Customers bolt their tools to this piece, the last one of a 210 kg robot. The tool side is fixed by ISO 9409-1-125-6-M10: 160 register, 80 H7 centring bore, six M10 on 125, a 10 mm pin midway between two of them.

On the robot's side it sits on a reducer's output, a flat steel face 146 across with twelve M8 threads on 112, the first at 15 degrees from a tool thread. Take that face as datum. The output turns; the case round it does not, and its screw heads end 4 mm behind the datum.

On the case sits a sprung gauge pin, parallel to the axis at radius 107, whose tip at rest ends 1.5 mm short of the datum plane; it is pushed out to measure. At the axis's zero it must find a mark on your piece, 60 degrees counterclockwise from the 10 mm pin, seen from the tool.

Loads: 2,500 N m of twist at peak, and 210 kg with its centre 240 mm in front. Tools are changed often. 300 yearly.

Two bolt circles only 6.5 mm apart in radius have to share one disc. With the M8 screws turned 15 degrees from the tool's threads, their 14 mm counterbores miss the M10 threads by almost 5 mm. The heads sink 9 mm, so a tool sits flat.

I turn it from 42CrMo4, because the M10 threads are used again and again and aluminium would wear. It is 21 mm thick overall. A recess of 146 mm, 3 deep, centres it on the output. The front has the 160 mm register, 8 high, and the 80 mm bore, 8 deep, with a 40 mm hole between.

The rim is 194 mm across, to hold a radial 8 mm pin that sticks out past radius 107. The gauge finds this pin.

Twelve M8 of class 10.9 hold about 2,500 N m by friction. That is no more than the peak, so screws alone would have no reserve and could slip. Two hardened pins, 10 x 24, therefore go into the output, opposite each other on 125, midway between threads and clear of the tool's pin, 12 mm deep on each side. They carry the peak alone, with 20 kN or 255 MPa of shear each. They are pressed into blind holes in the flange's rear, so the tool's face stays closed. The reducer must be ordered with two holes for them, reamed for a sliding fit and 14 mm deep, so that the pins don't bottom before the faces meet. The screws must still be tightened by torque and locked, and the joint is to be tested. Holes are drilled and reamed in a jig.

The part in build123d (millimetres):

```python
"""Tool flange. z = 0 is the rim's rear edge; the output's face, the datum, lies at z = 3, and the tool's at z = 21."""

import math
from functools import cache
from typing import NamedTuple
from build123d import *

PX = (1, 0, 0)
PY = (0, 1, 0)
PZ = (0, 0, 1)
NZ = (0, 0, -1)
PITCH = {3: 0.5, 4: 0.7, 5: 0.8, 6: 1, 8: 1.25, 10: 1.5, 12: 1.75, 16: 2, 20: 2.5, 24: 3}
PORT_PITCH = {10: 1, 12: 1.5, 18: 1.5}


class Holes(NamedTuple):
    """Like holes that enter a face. kind: drill, ream, tap (blind) or tap through; sink: a counterbore's diameter and depth; point: the drill's cone is drawn;
    fine: the thread is a port's."""
    face: Plane
    spots: list
    d: float
    depth: float
    kind: str = "drill"
    sink: tuple = ()
    point: bool = False
    fine: bool = False

    @property
    def pitch(self):
        return (PORT_PITCH if self.fine else PITCH)[self.d]


class Seat(NamedTuple):
    """A round machined floor, cleared to a height above it. inner: the opening that is there before; fit: its wall locates a part, and has a lead-in."""
    face: Plane
    d: float
    height: float
    inner: float = 0
    fit: bool = False
    spots: tuple = ((0, 0),)


class Pad(NamedTuple):
    """An oblong machined floor with round corners, cleared to a height above it."""
    face: Plane
    length: float
    width: float
    height: float
    corner: float = 11
    spots: tuple = ((0, 0),)


class Round(NamedTuple):
    """A turned shape along z from 0. outside, inside: (diameter, length) steps; grooves: (diameter, from, width); male threads: (diameter, from, to);
    taper: by how much the last outside step narrows."""
    outside: list
    inside: list = ()
    grooves: list = ()
    threads: list = ()
    edge: float = 0.5
    taper: float = 0

    @property
    def length(self):
        return sum(length for _, length in self.outside)


class Reducer(NamedTuple):
    """A cycloid reducer along z, from the case's rear flange face toward the carrier's output face."""
    body: float
    spigot: float
    flange: float
    flange_width: float
    case_length: float
    carrier: float
    length: float
    bore: float
    case_screw: int
    case_spots: list
    carrier_screw: int
    carrier_spots: list


def facing(way, x=0.0, y=0.0, z=0.0):
    """The face through a point that looks one way."""
    return Plane((x, y, z), x_dir=PY if abs(way[0]) > 1e-9 else PX, z_dir=way)


def polar(radius, angle):
    return radius * math.cos(math.radians(angle)), radius * math.sin(math.radians(angle))


def ring(diameter, count, first=0.0, step=None):
    return [polar(diameter / 2, first + k * (step or 360 / count)) for k in range(count)]


def four(u, v):
    return [(u, v), (-u, v), (-u, -v), (u, -v)]


CLEAR = {3: 3.4, 5: 5.5, 6: 6.6, 8: 9, 10: 11, 12: 13.5, 16: 17.5, 20: 22, 24: 25}
CENTRE = [(0, 0)]
LEAD_IN = 0.8
PLAY = 0.04
MILLED_PLAY = 0.02  # H7, on the large seats that take a spigot
REDUCER = {
    "A1": Reducer(410, 10, 480, 82, 114, 350, 122, 170, 12, ring(444, 24), 16, ring(280, 12)),
    "A2": Reducer(330, 20, 400, 40, 80, 276, 90, 50, 12, ring(365, 20), 16, ring(220, 12, 15)),
    "A3": Reducer(264, 15, 320, 35, 70, 220, 80, 50, 10, ring(292, 16), 16, ring(170, 10)),
    "A4": Reducer(202, 8, 236, 35, 58, 170, 67, 44, 8, ring(218, 16, 11.25), 10, ring(150, 12, 15)),
    "A5": Reducer(190, 8, 236, 22, 60, 166, 67, 44, 8, ring(214, 12, 15), 10, ring(130, 12, -110, 20)),
    "A6": Reducer(166, 22, 204, 20, 26, 146, 32, 30, 8, ring(186, 12, 15), 8, ring(112, 12, 15)),
}
TOOL_FLANGE = Round([(194, 13), (160 - PLAY, 8)], [(REDUCER["A6"].carrier + MILLED_PLAY, 3), (40, 10), (80, 8)], edge=1)
FLANGE_SPOTS, FLANGE_PIN = ring(125, 6), [polar(62.5, 30)]
GAUGE_PIN_HOLE = Holes(facing(PY, 0, 97, 6), CENTRE, 8, 11, "ream", point=True)
# Blind holes in the rear, for the two pins that carry the peak twist from the output
DRIVE_PIN_HOLES = Holes(facing(NZ, z=3), ring(125, 2, 90), 10, 12, "ream", point=True)
TOOL_FLANGE_CUTS = [Holes(facing(PZ, z=21), REDUCER["A6"].carrier_spots, CLEAR[8], 19, sink=(14, 9)), Holes(facing(PZ, z=21), FLANGE_SPOTS, 10, 19, "tap through"),
                    Holes(facing(PZ, z=21), FLANGE_PIN, 10, 19, "ream"), GAUGE_PIN_HOLE, DRIVE_PIN_HOLES]


def rounded_outline(corners, radius, face=Plane.XY):
    with BuildSketch(face, mode=Mode.PRIVATE) as outline:
        turn = sum(a[0] * b[1] - a[1] * b[0] for a, b in zip(corners, corners[1:] + corners[:1]))
        Polygon(*(corners if turn > 0 else corners[::-1]), align=None)
        if radius:
            fillet(outline.vertices(), radius)
    return outline.sketch


def oblong(face, length, width, radius):
    return rounded_outline(four(length / 2, width / 2), radius, face)


def spin(profile, face=Plane.XY, radius=0, mode=Mode.ADD):
    """Revolves (radius, height) corners about a face's normal; corners off the axis may be rounded."""
    with BuildSketch(Plane(face.origin, face.x_dir, -face.y_dir), mode=Mode.PRIVATE) as half:
        Polygon(*profile, align=None)
        if radius:
            fillet([v for v in half.vertices() if v.X > 0.01], radius)
    revolve(half.sketch.faces(), Axis(face.origin, face.z_dir), mode=mode)


def block(x0, x1, y0, y1, z0, z1, mode=Mode.ADD):
    with Locations(((x0 + x1) / 2, (y0 + y1) / 2, (z0 + z1) / 2)):
        Box(abs(x1 - x0), abs(y1 - y0), abs(z1 - z0), mode=mode)


@cache
def turned_form(*profile):
    with BuildPart(mode=Mode.PRIVATE) as form:
        spin(profile)
    return form.part


def machine(cuts):
    """Takes seats, pads and holes off the piece that is being built."""
    for cut in cuts:
        if isinstance(cut, Pad):
            floors = [oblong(cut.face.shift_origin(cut.face.from_local_coords(spot)), cut.length, cut.width, cut.corner).face() for spot in cut.spots]
            extrude(floors, cut.height, mode=Mode.SUBTRACT)
            continue
        r = cut.d / 2
        if isinstance(cut, Seat):
            mouth = [(r, cut.height - LEAD_IN), (r + LEAD_IN, cut.height)] if cut.fit else [(r, cut.height)]
            profile = [(0, 0), (r, 0), *mouth, (0, cut.height)]
        else:
            mouth = [(r, -cut.sink[1]), (cut.sink[0] / 2, -cut.sink[1]), (cut.sink[0] / 2, 0)] if cut.sink else [(r, 0)]
            floor = [(0, -cut.depth - 0.6 * r * cut.point)]
            if cut.kind == "tap":
                core, deep = r - cut.pitch / 2, cut.depth + 2 * cut.pitch
                floor = [(0, -deep), (core, -deep), (core, -cut.depth)]
            profile = [*floor, (r, -cut.depth), *mouth, (0, 0)]
        form = turned_form(*profile)
        with Locations(cut.face), Locations(*cut.spots):
            add(form, mode=Mode.SUBTRACT)


def flank(steps, edge, outward):
    """The (radius, z) corners along a turned shape's outside (1) or bore (-1), with its edges broken."""
    corners, z = [], 0
    radii = [-outward * math.inf, *(d / 2 for d, _ in steps), -outward * math.inf]
    for before, r, after, (_, length) in zip(radii, radii[1:], radii[2:], steps):
        first, last = (rise if rise <= edge else min(edge, rise / 2) for rise in (outward * (r - before), outward * (r - after)))
        corners += [(r - outward * first, z), (r, z + first)] if first > 0 else [(r, z)]
        z += length
        corners += [(r, z - last), (r - outward * last, z)] if last > 0 else [(r, z)]
    return [corner for corner, other in zip(corners, [(-1, -1), *corners]) if math.dist(corner, other) > 1e-6]


def outer_flank(shape):
    last = shape.outside[-1][1]
    return [(r - shape.taper / 2 * max(z + last - shape.length, 0) / last, z) for r, z in flank(shape.outside, shape.edge, 1)]


def bore_flank(shape):
    depth = sum(length for _, length in shape.inside)
    if depth < shape.length - 0.01:
        return [corner for corner in flank([*shape.inside, (0, 1)], shape.edge, -1) if corner[0] > shape.edge] + [(0, depth), (0, shape.length)]
    return flank(shape.inside, shape.edge, -1)


def half_tooth(teeth, radius, count=None):
    """Half the angle, in radians, that an involute tooth of 20 degrees fills at a radius."""
    count, pressure = count or teeth.count, math.radians(20)
    at = math.acos(min(teeth.module * count / 2 * math.cos(pressure) / radius, 1))
    return (math.pi / 2 - teeth.backlash) / count + math.tan(pressure) - pressure - math.tan(at) + at


def cut_teeth(teeth):
    pitch = teeth.module * teeth.count / 2
    root, tip, base = pitch - 1.205 * teeth.module, pitch + 1.25 * teeth.module, pitch * math.cos(math.radians(20))
    side = [polar(r, 180 / teeth.count - math.degrees(half_tooth(teeth, r))) for r in (root, max(base, root + 0.2), pitch, tip)]
    other = [(u, -v) for u, v in side]
    with BuildSketch(facing(PZ, z=teeth.start), mode=Mode.PRIVATE) as gaps:
        with BuildSketch(mode=Mode.PRIVATE) as gap:
            with BuildLine():
                Polyline(other[1], other[0], side[0], side[1])
                ThreePointArc(*side[1:])
                Line(side[3], other[3])
                ThreePointArc(*other[:0:-1])
            make_face()
        with PolarLocations(0, teeth.count, 180 / teeth.count):
            add(gap.sketch)
    extrude(gaps.sketch, teeth.width, dir=PZ, mode=Mode.SUBTRACT)


def spline_outline(teeth):
    """The broached hole that takes an involute spline."""
    pitch = teeth.module * teeth.count / 2
    side = [(r, math.degrees(half_tooth(teeth, r))) for r in (pitch - 1.1 * teeth.module, pitch, pitch + teeth.module)]
    return [polar(r, 360 * k / teeth.count + way * half) for k in range(teeth.count) for way in (-1, 1) for r, half in side[::-way]]


def splined_bore(teeth, length):
    extrude(rounded_outline(spline_outline(teeth), 0), length, mode=Mode.SUBTRACT)


def key_face(diameter, z, key):
    """The floor of a keyseat on a shaft's +x side."""
    return Plane((diameter / 2 - key.sunk, 0, z), PZ, PX)


def key_shape(face, key, mode=Mode.ADD):
    with BuildSketch(face, mode=Mode.PRIVATE) as outline:
        SlotOverall(key.length, key.width)
    extrude(outline.sketch, key.height, mode=mode)


def keyway_top(bore, key):
    return round(bore / 2 + key.height - key.sunk + 0.3, 1)


def keyway(bore, key, z0, z1):
    block(0, keyway_top(bore, key), -key.width / 2, key.width / 2, z0, z1, Mode.SUBTRACT)


shape = TOOL_FLANGE
cuts = TOOL_FLANGE_CUTS
teeth = ()
bore_key = None
keyseats = ()
bore_spline = None

with BuildPart() as piece:
    spin(outer_flank(shape) + bore_flank(shape)[::-1])
    over = max(shape.outside)[0] / 2 + 1
    for d, z, width in shape.grooves:
        spin([(d / 2, z), (over, z), (over, z + width), (d / 2, z + width)], mode=Mode.SUBTRACT)
    for rim in teeth:
        cut_teeth(rim)
    if bore_key:
        keyway(shape.inside[0][0], bore_key, 0, shape.length)
    if bore_spline:
        splined_bore(bore_spline, shape.length)
    for diameter, z, key in keyseats:
        key_shape(key_face(diameter, z, key), key, Mode.SUBTRACT)
    machine(cuts)

result = piece.part
```
